Design the sliding lock that keeps an insulator ball in its iron socket when the line goes slack.

Sizes in mm from the load axis; the ball enters from the front. The cavity is 35.5 wide, its mouth 25 in front. At entry level the ball leaves a 4.6 gap to the floor; seated, it leaves 12.1. There the lock must be at least 7.9 high.

It slides through a floor-level rear opening 16 wide and 9.7 high at the sides, between two jaws of 2 radius, rear faces 23.9 behind the axis. The outer wall ends at 27. Drawn back, the lock must clear a 33.3 head on the axis, inside recesses that end 23 from it.

It goes in through the mouth, then stays captive under 250 N. Opening takes 25 to 250 N with a hook from behind, and both positions must hold. Outdoors; 100,000 a year.

One strip on edge can be both block and spring. At 8 mm high it overlaps the 4.6 mm gap by 3.4 mm, and it passes the 9.7 mm opening.

I bend it as a W from half-hard 304, 1.2 mm thick, on a CNC former. The stainless needs no coat that sliding would rub off. Two inner legs lie under the ball and join behind the wall in a 6 mm eye for the hook. Loops 30.1 mm across when free turn back into long outer legs, which keep the spring soft.

Each outer leg has three stations for the jaw. A tail stops inward travel. A 45° shoulder, 26.6 mm over the pair when free and 20.8 mm when fitted, holds the clip shut and yields 2.4 mm a side when drawn. A waist holds it open after 35.8 mm, with the loops 16.86 mm from the axis, 0.2 clear of the head.

The program draws the clip free, wider than the jaws let it stand. Bent to a shape that just clears them, it would miss the 25 N: at about 4.3 N/mm, 2.4 mm of yield presses each shoulder on its jaw with only 10 N, and the clip opens at about 15 N. Nor would the waist grip when open. So I bend each neck 26.5° instead of 25°, and each waist 94.5° instead of 89.5°, and loops and tails stand further out. The jaws then feel about 6 N a side when open and 10 N when shut.

With that preload I estimate about 50 N to open. At 250 N the knees of the inner legs meet and keep the loops from folding through. Both need testing.

CAD program (CadQuery, mm):

```python
"""W-clip. Strip on edge, as bent and free; when fitted, the jaws press its legs inward.

The origin is at the apex of the eye, on the middle line of the strip: 33.6 mm behind the load axis when locked.
+Y points to the rear.
"""

import math

import cadquery as cq

CLIP_T = 1.2
CLIP_H = 8  # a 16B socket needs 7.9 at least
CLIP_R = 2.2  # inside the bends
LOOP_R = 1.8  # tightened at the tip, so that a wall thick enough to cast stays behind the drawn loop
CLIP_EYE_R = 3
NECK_ANGLE = 25
KNEE_ANGLE = 40
FLARE_ANGLE = 60
FRONT_R = 10
HOOK_ANGLE = 85  # the back of the loop lies flat behind the jaw
LEG_ANGLE = 4.5
SHOULDER_ANGLE = 45
NECK_PRELOAD = 1.5  # bent further, so that the waist grips the jaws with 6 N in the coupling position
WAIST_PRELOAD = 5  # bent further, so that the tails press on the jaws with 10 N when locked
CLIP_RUN = {  # one half, from the middle outward: a bend in degrees, its inside radius, then a straight
    "eye": (-90 - NECK_ANGLE, CLIP_EYE_R, 3.3),  # takes the hook or pliers that draw the clip, and the thumb that pushes it home
    "neck": (NECK_ANGLE + NECK_PRELOAD, CLIP_R, 35.9),  # the inner leg lies under the ball and keeps it in its seat
    "knee": (KNEE_ANGLE, CLIP_R, 7.2),  # under a hard pull the knees meet, and keep the loops behind the jaws
    "front": (FLARE_ANGLE - KNEE_ANGLE, FRONT_R, 0),
    "loop": (180 - FLARE_ANGLE + HOOK_ANGLE, LOOP_R, 1.2),
    "waist": (-HOOK_ANGLE - LEG_ANGLE - WAIST_PRELOAD, CLIP_R, 30.7),  # holds the clip in the coupling position
    "shoulder": (LEG_ANGLE + SHOULDER_ANGLE, CLIP_R, 1.2),  # holds the clip locked
    "tail": (-SHOULDER_ANGLE - 90, CLIP_R, 1.5),  # hooks round the jaw and stops the clip going further in
}


def clip_side(offset):
    """Half a line along the strip, offset to the left of its middle, from the apex of the eye to the tip of a tail.

    Each bend with its straight is given as the bend's start, middle and end, and the straight's end.
    """
    side = []
    at, heading = (0, offset), 0
    for angle, radius, straight in CLIP_RUN.values():
        r = math.copysign(radius + CLIP_T / 2, angle) - offset  # positive to the left
        cx, cy = at[0] - r * math.sin(heading), at[1] + r * math.cos(heading)
        half_way = heading + math.radians(angle / 2)
        heading += math.radians(angle)
        middle = (cx + r * math.sin(half_way), cy - r * math.cos(half_way))
        end = (cx + r * math.sin(heading), cy - r * math.cos(heading))
        tip = (end[0] + straight * math.cos(heading), end[1] + straight * math.sin(heading))
        side.append((at, middle, end, tip))
        at = tip
    return side


def mirrored(side):
    """The same line on the other half of the clip."""
    return [tuple((-x, y) for x, y in bend) for bend in side]


def draw_out(profile, side):
    """Draw from the end of the eye's bend to the tip of the tail."""
    profile = profile.lineTo(*side[0][3])
    for start, middle, end, tip in side[1:]:
        profile = profile.threePointArc(middle, end)
        if tip != end:
            profile = profile.lineTo(*tip)
    return profile


def draw_back(profile, side):
    """Draw from the tip of the tail to the end of the eye's straight."""
    profile = profile.lineTo(*side[-1][3])
    for start, middle, end, tip in reversed(side[1:]):
        if tip != end:
            profile = profile.lineTo(*end)
        profile = profile.threePointArc(middle, start)
    return profile


outer, inner = clip_side(CLIP_T / 2), clip_side(-CLIP_T / 2)
outer_mirrored, inner_mirrored = mirrored(outer), mirrored(inner)

# each side of the eye is one arc through its apex
profile = cq.Workplane("XY").moveTo(*outer_mirrored[0][2]).threePointArc(outer[0][0], outer[0][2])
profile = draw_out(profile, outer)
profile = draw_back(profile, inner)
profile = profile.lineTo(*inner[0][2]).threePointArc(inner[0][0], inner_mirrored[0][2])
profile = draw_out(profile, inner_mirrored)
profile = draw_back(profile, outer_mirrored)

clip = profile.close().extrude(CLIP_H)

result = clip
```
